- Holds an encoder's circuit board square to a motor shaft and centred on it
- Datum: the end plate's face, on the shaft's axis
- End plate: centring bore 14.4 across and 1 deep, M2 threads at 0° and 180° on a 20 circle
- Between plate and carrier lies a steel cup's floor, 0.61 thick with a 14.6 hole; the cup is 28.2 inside, with a 1.5 corner radius
- Board: 27.6 across, 1.2 thick, front face at 12.8; screw holes over the threads; 1.2 locating holes at 50° and 215° on a 23 circle; cable socket on the back, at 90°
- A magnet holder 11 across turns inside, up to 10
- Must not conduct; up to about 100 °C
- 50,000 a year

The board's distance from the magnet should come from one moulded height, so the carrier is a single pot of PBT-GF30, which keeps its size when warm. It stands 12.19 mm above the cup's floor.

A short spigot, 14.2 mm across, reaches through the cup into the plate's bore, so the board is centred on the plate and not on the pressed cup. Two bosses take the long screws that clamp board, carrier and cup in one go.

Two pegs enter the board. They are 165° apart, not 180, so it fits the carrier only one way round. The carrier itself can still be screwed to the plate half a turn out, and the board with it. The pegs would then lie at 35° and 230°, only 15° from their proper places, so the fitter must look at the board's cable socket instead: it belongs at 90°, and would be at 270°. The wall is 1.3 mm at the rim, and the 12 mm bore clears the turning holder by 0.5. Every wall has draft along the axis, so the mould opens without slides.

The model, in CadQuery:

```python
"""Encoder carrier. Its register, the spigot, centres the board on the end plate, and two pegs clock the board on the carrier.

z = 0 is the seat on the cup's floor, 0.61 above the plate's face, and Z points to the board.
PLATE_END and BOARD_AT are distances from the motor's mounting face.
"""

from math import cos, radians, sin
import cadquery as cq

PLATE_END = 90
REGISTER_D = 14.4
REGISTER_DEEP = 1
SHIELD_T = 0.61
CARRIER_D, CARRIER_WALL, CARRIER_BORE, CARRIER_BOSS, ENCODER_PCD = 24.6, 1.3, 12, 4.6, 20
BOARD_AT = 102.8
BOARD_T = 1.2
BOARD_PEG = 1.2
BOARD_PEGS = (50, 215)


def polar(r, angle):
    return (r * cos(radians(angle)), r * sin(radians(angle)))


def section(points):
    """Half the section of a round piece, from (diameter, z)."""
    return cq.Workplane("XZ").polyline([(d / 2, z) for d, z in points]).close()


def cones(places, bottom_r, top_r, height):
    """A cone standing on each point of a workplane."""
    cone = cq.Solid.makeCone(bottom_r, top_r, height)
    return places.eachpoint(lambda loc: cone.moved(loc), True)


def board_pegs():
    return [polar((CARRIER_D - CARRIER_WALL - 0.3) / 2, a) for a in BOARD_PEGS]


height, w, register = BOARD_AT - PLATE_END - SHIELD_T, CARRIER_WALL, -SHIELD_T - REGISTER_DEEP + 0.2
floor_r = (CARRIER_D - 2 * w - 0.6) / 2

carrier = (
    section([(CARRIER_BORE, register), (REGISTER_D - 0.2, register), (REGISTER_D - 0.15, 0), (CARRIER_D, 0), (CARRIER_D - 0.3, height),
             (CARRIER_D - 2 * w - 0.3, height), (2 * floor_r, w), (CARRIER_BORE + 0.1, w)])
    .revolve(360, (0, 0, 0), (0, 1, 0))
    # the corner between the cup's floor and its wall
    .edges("%CIRCLE")
    .filter(lambda e: abs(e.radius() - floor_r) < 0.01)
    .fillet(0.6)
)

bosses = cq.Workplane("XY").polarArray(ENCODER_PCD / 2, 0, 360, 2)
pegs = cq.Workplane("XY", origin=(0, 0, height)).pushPoints(board_pegs())

result = (
    carrier
    .union(cones(bosses, CARRIER_BOSS / 2 - 0.05, CARRIER_BOSS / 2 - 0.2, height))
    .cut(cones(bosses, 2.2 / 2, 2.45 / 2, height))
    .union(cones(pegs, BOARD_PEG / 2 - 0.08, BOARD_PEG / 2 - 0.11, BOARD_T))
)
```
